This shaft lines up a drive plate with a reducer and carries the inner rings of two pivot bearings. Start measuring at the reducer's output face. Into the reducer goes a 10 H7 recess, 3 mm deep, which must centre the shaft. The other way comes the drive plate's hub, 7 mm thick with a 7.5 mm bore, where the shaft must sit tight. After that follow bearings and a fork plate, all with 7 mm bores, ending at 24 mm. The bearings must slide on.

Last come a 2.5 mm spacer, 7.1 mm in the bore, and a standard M6 nut, 5.2 mm high. The nut clamps everything with 9 kN. The parts turn together through 90 degrees, back and forth, indoors. Plan for 600 a year.

Everything slides on from the nut's end, so the fitting diameters grow toward the reducer: M6 thread, 6.99 mm journal, 7.525 mm neck, 9.99 mm head. The neck is 0.025 mm over the hub's bore for the press fit. The head, 2.5 mm high, centres in the recess without touching its floor and takes the nut's pull.

The journal runs 0.3 mm past the fork plate, so the plate sits fully on it. A groove then ends the thread, 4.6 mm in diameter and 2 mm wide, mostly hidden in the spacer. It is the weakest section: 9000 / 16.6 mm2 = 542 MPa in tension, before the twist of tightening. That calls for quenched and tempered 42CrMo4.

The shaft is turned from bar, with its thread end on a centre. Journal, neck and head are then ground in one holding, so that they share one axis.

CAD program (build123d, mm):

```python
"""Drive shaft. Its neck is pressed into the drive plate, and its head centres both in the reducer's recess"""

from collections import namedtuple
from build123d import *

PITCH = {2: 0.4, 3: 0.5, 4: 0.7, 5: 0.8, 6: 1}
LEAD_IN = 0.3
BearingSet = namedtuple("BearingSet", "bore outside race shoulder spacer")  # race: over the inner ring; shoulder: its width; spacer: its diameter
POST_SET = BearingSet(7, 19, 10.8, 2, 13)
PIVOT_D = POST_SET.bore
JOURNAL_PLAY = 0.01  # g6, so that the inner rings slide under preload
ARM_IN = 38
FORK_T = 2
FORK_IN = ARM_IN - FORK_T
JOURNAL_OVER, HUB_END_L = 0.3, 8.5  # from the inner plate's face
HUB_STEP, HUB_RELIEF_D, HUB_RELIEF_W = (PIVOT_D - 6) / 2, 4.6, 2 * PITCH[6]  # the journal's lead-in, and the groove before it
DRIVE_HEAD_D, DRIVE_HEAD_L = 9.99, 2.5  # g6 for the reducer's 10 H7 recess
DRIVE_BORE, DRIVE_NECK_L, DRIVE_PRESS = 7.5, 6.5, 0.025  # the neck under that head is pressed into the drive plate's hub
CENTRE_D, CENTRE_DEPTH = 1.6, 1.4  # the 60 degree centre on which a shaft is turned and ground
OUTPUT_FACE = 60


def shaft_end(thread, length):
    """The threaded tip of a shaft that points to -z, with its centre."""
    bevel = 0.7 * PITCH[thread]
    return [(0, CENTRE_DEPTH - length), (CENTRE_D / 2, -length), (thread / 2 - bevel, -length), (thread / 2, bevel - length)]


def hub_shaft_length(outside):
    """Under the head, which bears at `outside`. That and FORK_IN are measured along the shaft, from one point beyond the nut."""
    return outside - FORK_IN + HUB_END_L


def hub_shaft_profile(outside, under_head, head_d, head_l, bevel):
    r, journal = (PIVOT_D - JOURNAL_PLAY) / 2, outside - FORK_IN + JOURNAL_OVER
    step, thread_end = -journal - HUB_STEP, -journal - HUB_STEP - HUB_RELIEF_W
    relief = [(6 / 2, thread_end), (HUB_RELIEF_D / 2, thread_end), (HUB_RELIEF_D / 2, step)]
    return [*shaft_end(6, hub_shaft_length(outside)), *relief, (6 / 2, step), (r, -journal), *under_head,
            (head_d / 2, head_l - bevel), (head_d / 2 - bevel, head_l), (0, head_l)]


def drive_shaft_profile():
    neck = (DRIVE_BORE + DRIVE_PRESS) / 2
    under_head = [((PIVOT_D - JOURNAL_PLAY) / 2, -DRIVE_NECK_L), (neck, 2 * LEAD_IN - DRIVE_NECK_L), (neck, 0), (DRIVE_HEAD_D / 2, 0)]
    return hub_shaft_profile(OUTPUT_FACE, under_head, DRIVE_HEAD_D, DRIVE_HEAD_L, LEAD_IN)


profile = drive_shaft_profile()

with BuildPart() as part:
    with BuildSketch(Plane.XZ):
        Polygon(*profile, align=None)
    revolve(axis=Axis.Z)

result = part.part
```
